An upright slurry pump hangs in a deck behind a blasting cabinet. The deck, 260 mm wide and 6 thick, reaches 390 mm out from the frame's rear face but doesn't touch the frame. One of these parts at each side must carry it.

Datum: the frame's rear face and the deck's top. The frame offers two places to hold on to. One is a sill of 2 mm sheet, flat from 12 to 76 mm above the deck. The other is a box-section bar, from 85 to 125 mm below it.

The pump's axis is 280 mm out. Its flange, 240 mm across, slides in along the deck from the free end. Allow 1 kN for pump and motor, shared by the two sides. The motor runs at 2890 rpm.

The place lies outside the chamber, but splashes and wet hands reach it. 100 a year.

Each side carries 500 N at 280 mm, or 140 N m. I take this as a pull on the sill and a push on the bar, 149 mm apart, so each sees about 0.94 kN. Held by the bar alone, the deck would twist it.

The gusset is a flat cheek of 6 mm mild steel, laser cut, welded and painted with the frame. It stands against the deck's edge, outside the 260 mm, so the pump's flange passes with 10 mm to spare at each side.

At the frame it is 201 mm high, from the bar's underside to the top of the sill's flat. It tapers to 31 mm at the free end, as the moment falls. Near 200 mm out it is still 84 mm deep: 40 N m on 7 cm³ is about 6 MPa.

From there outward it stands 6 mm above the deck, which leaves a corner for the weld. Being flat, one shape serves both sides.

The model, in build123d:

```python
"""Deck gusset. A cheek at the deck's side, from the cross bar up to the sill. Its origin lies level with the deck's top."""

from build123d import *

SHEET = 2  # walls, hopper, beams, door; every bend has an inside radius of one thickness unless stated
HALF = 550  # half the width and depth over the posts
LIP = 30  # the walls stand this far behind the posts' faces
SILL_TOP = 925
DECK_Z = 845
DECK_T = 6
DECK_END = 940
DECK_LOW = 720
GUSSET_HEAD, GUSSET_NOSE = 200, 25  # how far out the top edge stops sloping, 6 above the deck, and how far the free end reaches below the deck's top


def outline(*points):
    """A closed outline through the points; a third number rounds that corner."""
    face = Face(Wire.make_polygon([(*p[:2], 0) for p in points]))
    face = face if face.normal_at().Z > 0 else Face(Wire.make_polygon([(*p[:2], 0) for p in points[::-1]]))
    for x, y, radius in [p for p in points if len(p) == 3]:
        face = face.fillet_2d(radius, face.vertices().sort_by_distance((x, y, 0))[:1])
    return Sketch([face])


reach, low, high = DECK_END - HALF, DECK_LOW - DECK_Z, SILL_TOP - 2 * SHEET - DECK_Z
with BuildPart() as part:
    extrude(outline((0, high), (LIP, high), (GUSSET_HEAD, DECK_T), (reach, DECK_T), (reach, -GUSSET_NOSE), (LIP, low), (0, low)), DECK_T)

result = part.part
```
